Technicians plug two RJ45 leads side by side into a network card, for its console and auxiliary ports, with the latches toward the board. The unit stands on the board, whose front edge is 3 mm behind the face of a 1.2 mm steel wall, and enters an opening 32.2 mm wide, from 0.5 mm below to 13.9 mm above the board's top. Its shell must be earthed to that opening, although board and wall can shift against each other by a few tenths; 3,000 are needed a year for dry indoor use.

Two jacks share one shielded, nickel-finished shell, bought complete, so there is one part to place and one opening to punch. At 31.2 × 13.4 mm it leaves 0.5 mm to the opening on each side and at the top. Eight spring tabs, four on top and two on each side, bridge that gap and take up the shift.

The plug openings are the standard 11.9 × 6.8 mm at a pitch of 14 mm, which leaves a 2.1 mm wall between them. Below each, the latch slot is 6.3 mm wide and then 4.06 mm. The narrow part ends 2.4 mm behind the face, and the plug's latch snaps out behind it.

The face stands 0.6 mm in front of the wall, so the steel's edge can't catch a plug. The body reaches back to 24 mm, well onto the board.

CAD program (FreeCAD, mm):

```python
"""Console jack. Two RJ45 jacks, 11.9 x 6.8 with latch slots of 6.3 and 4.06, latch down; the catch ends 2.4 behind the face."""

import FreeCAD as App
import Part
from FreeCAD import Vector

SHEET = 1.2
RJ_W = 31.2
RJ_H = 13.4
RJ_DEPTH = 24
RJ_PITCH = 14
PORT_PLAY = 1  # the wall's opening is this much wider and higher than the shell; each earthing tab spans half of it
SIDES = (-1, 1)


def block(width, ys, zs, xs=(0,)):
    """Boxes of one width centred on each of xs, between two values on y and z."""
    return Part.makeCompound([
        Part.makeBox(width, ys[1] - ys[0], zs[1] - zs[0], Vector(x - width / 2, ys[0], zs[0]))
        for x in xs
    ])


def earth_tab(face, width):
    """A spring tab on a port's shell, rising from its face at y. It is drawn as it bears on the wall's opening, and stands 0.5 higher when free."""
    slope, end = PORT_PLAY / 2 / (SHEET - face), SHEET + 1.5
    points = [
        Vector(-width / 2, y, slope * (y - face) - down)
        for y, down in ((face, 0), (end, 0), (end, 0.2), (face, 0.2))
    ]
    return Part.Face(Part.makePolygon(points + points[:1])).extrude(Vector(width, 0, 0))


ports = [s * RJ_PITCH / 2 for s in SIDES]
tabs = [x + s * 4.5 / 2 for x in ports for s in SIDES]
slits = [x + s * 3 / 2 for x in tabs for s in SIDES]

jack = (
    block(RJ_W, (-0.6, RJ_DEPTH), (0, RJ_H)).Solids[0]
    .cut(block(11.9, (-0.6, 8.2), (3.5, 10.3), ports))
    .cut(block(6.3, (-0.6, 11), (2, 10.3), ports))
    .cut(block(4.06, (-0.6, 1.8), (0.4, 2), ports))
    .cut(block(6.3, (1.8, 11), (0.4, 2), ports))
    .cut(block(2.5, (6, 13), (RJ_H - 0.3, RJ_H), tabs))
    .cut(block(0.5, (-0.6, 0.4), (RJ_H - 0.3, RJ_H), slits))
)

tab = earth_tab(-0.6, 2.5)
earth_tabs = [tab.translated(Vector(x, 0, RJ_H)) for x in tabs]
for s in SIDES:
    side_tab = tab.rotated(Vector(0, 0, 0), Vector(0, 1, 0), 90 * s)
    for z in (RJ_H / 3, 2 * RJ_H / 3):
        earth_tabs.append(side_tab.translated(Vector(s * RJ_W / 2, 0, z)))

result = jack.multiFuse(earth_tabs).removeSplitter()
Part.show(result)
```
